Twenty times a year the shop builds a sealed enclosure for a robot's power electronics; this part is its floor with the front and rear walls. The walls' outer faces are 220 mm apart. Separate end plates close it 316 mm apart, and a separate rim is welded on 103 mm above its underside.

From the floor's centre (x across, y forward, mm), M6 screws for rubber mounts are at (±140, ±90) and for insulators at (±23, -45) and (±133, -45). M4 press-in nuts are at (-92, 9), (-92, 81), (110, -2) and (110, 82). M3 press-in standoffs are at x -45 and 55, y 10 and 80.

M20 cable glands enter the rear wall at height 45, x ±53 and ±103, and at height 80, x -106, 40 and 120. In front they sit at height 45, x -20, 20 and 78, and at height 80, x ±43. Vibration and damp are constant.

One sheet bent into a U gives the floor and both gland walls with only two bends and no seam between them. I use 2 mm 5052-H32 aluminium, which bends without cracking at a 2.5 mm inside radius and welds well to the end plates and rim.

Every hole is cut by laser in the flat blank, so the glands and the floor fixings keep their places to one another. M6 screws get 6.6 mm holes. The press-in M4 nuts need 5.4 mm and the M3 standoffs 4.2 mm, and they go in after welding. The twelve gland holes are 20.4 mm.

The lowest gland holes end about 35 mm above the underside, well clear of the bends, so they stay round. Neighbouring glands are at least 35 mm apart, and a 24 mm locknut measures 27.7 mm across its corners, so each nut can turn. The ends stay open, which leaves plain edges for the end plates' welds.

CAD program (build123d, mm):

```python
"""Electronics box. Floor and long walls; two ends and a rim are welded on all round, and the rim's seam is dressed flat."""

from build123d import *

BEARER_SPAN = 180
CLEAR = {3: 3.4, 4: 4.5, 5: 5.5, 6: 6.6, 8: 9, 10: 11, 12: 13, 16: 17}  # ISO 273 clearance holes
CLINCH_D = {3: 4.2, 4: 5.4, 6: 8.7}  # holes for standoffs and self-clinching nuts
SHEET_T, SHEET_BEND_R = 2, 2.5  # thickness and inside bend radius
BOX = (320, 220)
BOX_H = 105
MOUNT_X = 140
MOUNTS = [(x, y) for x in (-MOUNT_X, MOUNT_X) for y in (-BEARER_SPAN / 2, BEARER_SPAN / 2)]
BAR_X = 78
BAR_Y = -45
BAR_POSTS = 110
BAR_PITCH = 25
LOW_ROW = 45
HIGH_ROW = 80
GLAND_D = 20
CONTACTOR_AT = (-92, 45)
CONTACTOR_STUD = 14
CONTACTOR_EAR = 36
CONVERTER_AT = (110, 40)
CONVERTER_EAR = 42
BOARD_AT = (5, 45)
BOARD_HOLES = (100, 70)
PLUGS = {"supply": (47, 0), "stop": (35, -32), "can": (5, -32), "contactor": (-33, -32),
         "right brake": (-25, 32), "left brake": (15, 32), "console": (-48, 0), "fan": (38, 32)}  # on the board
REAR_POWER = [(s * BAR_X + k * BAR_PITCH, LOW_ROW) for s in (-1, 1) for k in (-1, 1)] + [(CONTACTOR_AT[0] - CONTACTOR_STUD, HIGH_ROW)]
REAR_SIGNAL, FRONT_POWER = [(40, HIGH_ROW), (120, HIGH_ROW)], [(BAR_X, LOW_ROW)]
FRONT_SIGNAL = [(BOARD_AT[0] + PLUGS[name][0], z) for name, z in (("right brake", LOW_ROW), ("left brake", LOW_ROW), ("console", HIGH_ROW), ("fan", HIGH_ROW))]
REAR_GLANDS, FRONT_GLANDS = REAR_POWER + REAR_SIGNAL, FRONT_POWER + FRONT_SIGNAL
BOX_SCREWS = [(CONTACTOR_AT[0], CONTACTOR_AT[1] + s * CONTACTOR_EAR) for s in (1, -1)]
BOX_SCREWS += [(CONVERTER_AT[0], CONVERTER_AT[1] + s * CONVERTER_EAR) for s in (1, -1)]
INSULATORS = [(s * BAR_X + k * BAR_POSTS / 2, BAR_Y) for s in (-1, 1) for k in (-1, 1)]
STANDOFFS = [(BOARD_AT[0] + s * BOARD_HOLES[0] / 2, BOARD_AT[1] + k * BOARD_HOLES[1] / 2) for s in (1, -1) for k in (1, -1)]


def strip_section(line, thickness, bend_r, plane):
    """Bent sheet seen from its edge, from the corners of its middle line."""
    with BuildSketch(plane) as section:
        with BuildLine():
            FilletPolyline(*line, radius=bend_r + thickness / 2)
        trace(line_width=thickness)
    return section.sketch


def hat_line(width, height, foot=0, thickness=SHEET_T):
    """Middle line of a U, by its outside sizes, with its back on 0; foot turns the edges outward."""
    x, top = (width - thickness) / 2, height - thickness / 2
    right = [(x, thickness / 2), (x, top), (width / 2 + foot, top)] if foot else [(x, thickness / 2), (x, height)]
    return [(-a, b) for a, b in reversed(right)] + right


BOX_LINE, BOX_L = hat_line(BOX[1], BOX_H - SHEET_T), BOX[0] - 2 * SHEET_T
BOX_FLOOR_HOLES = ((MOUNTS + INSULATORS, CLEAR[6]), (BOX_SCREWS, CLINCH_D[4]), (STANDOFFS, CLINCH_D[3]))

with BuildPart() as box:
    extrude(strip_section(BOX_LINE, SHEET_T, SHEET_BEND_R, Plane.YZ), BOX_L / 2, both=True)
    for places, d in BOX_FLOOR_HOLES:
        with Locations(*places):
            Hole(d / 2, 2 * SHEET_T)
    with Locations(*[Pos(x, s * BOX[1] / 2, z) * Rot(90, 0, 0) for s, row in ((-1, REAR_GLANDS), (1, FRONT_GLANDS)) for x, z in row]):
        Hole(GLAND_D / 2 + 0.2, 2 * SHEET_T)

result = box.part
```
